We need a small swinging blade for a mower rotor. Nine go into each machine, so 54,000 a year plus spares, and owners replace them.

- It pivots on a fixed shoulder 6 mm in diameter and 1.2 mm long, 52 mm from the rotor's centre, between a 9 mm washer and an 11 mm screw head.
- At 4,000 rpm its tip must sweep a circle of 78 mm radius. A guard wall stands at 84 mm.
- It must fold right back when it hits a stone. Washers and screw heads reach out to 18.5 mm from the rotor's centre, and it has to pass them.
- It cuts wet grass and is stored damp.
- A worn blade should have a second life before it is thrown away.

Spinning holds the blade out, so it needs little stiffness of its own. Stamped from 0.8 mm strip it weighs about 3.3 g and pulls with 0.0033 kg × 0.0605 m × 419² = 35 N. Beside the hole 8 mm² of steel is left, which makes about 4 MPa.

I chose 420 stainless because it can be hardened for an edge and resists rust in wet grass. The blade is 18 mm wide with both long edges ground at 25°. Turned over, it leads with the fresh edge.

Its corners sweep the circle, so the tip lies 25.5 mm from the pivot: √(77.5² + 9²) = 78 mm. Folded inwards, the corners stay about 25 mm from the rotor's centre and pass the screw heads by 6 mm. The 6.3 mm hole and 0.4 mm of end play let it swing freely.

The model, in FreeCAD:

```python
"""Blade. Both long edges are ground, so that a worn blade can be turned over."""

import math

import FreeCAD as App
import Part
from FreeCAD import Vector

BLADE_W, BLADE_T, BLADE_TAIL, BLADE_TIP, BLADE_HOLE, BEVEL = 18, 0.8, 9.5, 25.5, 6.3, 25

bottom = BLADE_W / 2
top = bottom - BLADE_T / math.tan(math.radians(BEVEL))

section = Part.Face(Part.makePolygon([
    Vector(-BLADE_TAIL, -bottom, 0),
    Vector(-BLADE_TAIL, bottom, 0),
    Vector(-BLADE_TAIL, top, BLADE_T),
    Vector(-BLADE_TAIL, -top, BLADE_T),
    Vector(-BLADE_TAIL, -bottom, 0),
]))
blade = section.extrude(Vector(BLADE_TAIL + BLADE_TIP, 0, 0))
blade = blade.cut(Part.makeCylinder(BLADE_HOLE / 2, BLADE_T))

result = blade
Part.show(result)
```
